Design the top member for half the length of a welded girder; the whole girder is 6,450 mm long and two halves meet at its middle. It sits on a 12 mm upright web along its centre line. Above it a guide rail 34 mm wide lies on a cast resin strip 54 mm wide. The rail is held by M8 screws on the centre line, the first 40 mm from the girder's middle and then every 80 mm, up to 2,680 mm. They reach 14 mm below the top face. An end frame is bolted on from below with four M12 bolts, 45 mm outward of the centre line, at 2,817.5, 2,947.5, 3,077.5 and 3,207.5 mm from the middle. A carriage puts about 4 kN on the rail. Four corners of the bed need one each, two of them in mirror image; 24 a year.

This is a plain bar with holes, so I start from stock: S355 flat, 140 x 20, sawn to 3,225 mm. The frame's bolts decide the width. They stand 45 mm off centre, and 70 mm of half width leaves 25 mm from hole centre to edge.

The 20 mm thickness gives the M8 rail screws their full 14 mm of thread with some to spare. There are 34 of these threads. The four frame bolts pass through 13.5 mm holes.

All holes go right through the bar. Their pattern can therefore be turned over or end for end, and one piece serves all four corners, mirror images included. Holes are made through a jig after welding, so the weld's shrinkage doesn't upset their pitch; it is the jig that is turned over for the mirror images. By then the web closes the rail screws' holes from below, so they are tapped as blind holes. Drilled 20 mm deep, with only the drill's point in the web, they take about 16 mm of full thread, and the screws need 14 mm. I don't machine the top face, because the resin under the rail makes up for its waviness.

The part in FreeCAD (millimetres):

```python
"""Top flange. X runs from the girder's middle, outward is -Y, and z = 0 lies at half the thickness."""

import FreeCAD as App
import Part
from FreeCAD import Vector

BED_HALF = 3225  # each girder is welded from two lengths
GIRDER_Y = 925
FLANGE_W, FLANGE_T = 140, 20
BED_RAIL_X = [40 + 80 * i for i in range(34)]
TUBE = 80
BASE_L, BASE_W, BASE_OUT = 425, 800, 980
BASE_BOLT_OUT = 30
BASE_BOLT_X = [-195 + 130 * i for i in range(4)]
BASE_X, BASE_Y = BED_HALF - BASE_L / 2, BASE_OUT - BASE_W / 2
BASE_SIDE_Y = (BASE_W - TUBE) / 2
Z = Vector(0, 0, 1)
CLEAR = {4: 4.5, 5: 5.5, 6: 6.6, 8: 9, 10: 11, 12: 13.5, 14: 16, 20: 22}


def drill(d, points, way, depth):
    """Holes from points on the surface."""
    return [Part.makeCylinder(d / 2, depth, Vector(*p), way) for p in points]


flange = Part.makeBox(BED_HALF, FLANGE_W, FLANGE_T, Vector(0, -FLANGE_W / 2, -FLANGE_T / 2))
holes = drill(8, [(x, 0, FLANGE_T / 2) for x in BED_RAIL_X], -Z, FLANGE_T)
holes += drill(CLEAR[12], [(BASE_X + x, GIRDER_Y - BASE_Y - BASE_SIDE_Y - BASE_BOLT_OUT, FLANGE_T / 2) for x in BASE_BOLT_X], -Z, FLANGE_T)

result = flange.cut(holes)
Part.show(result)
```
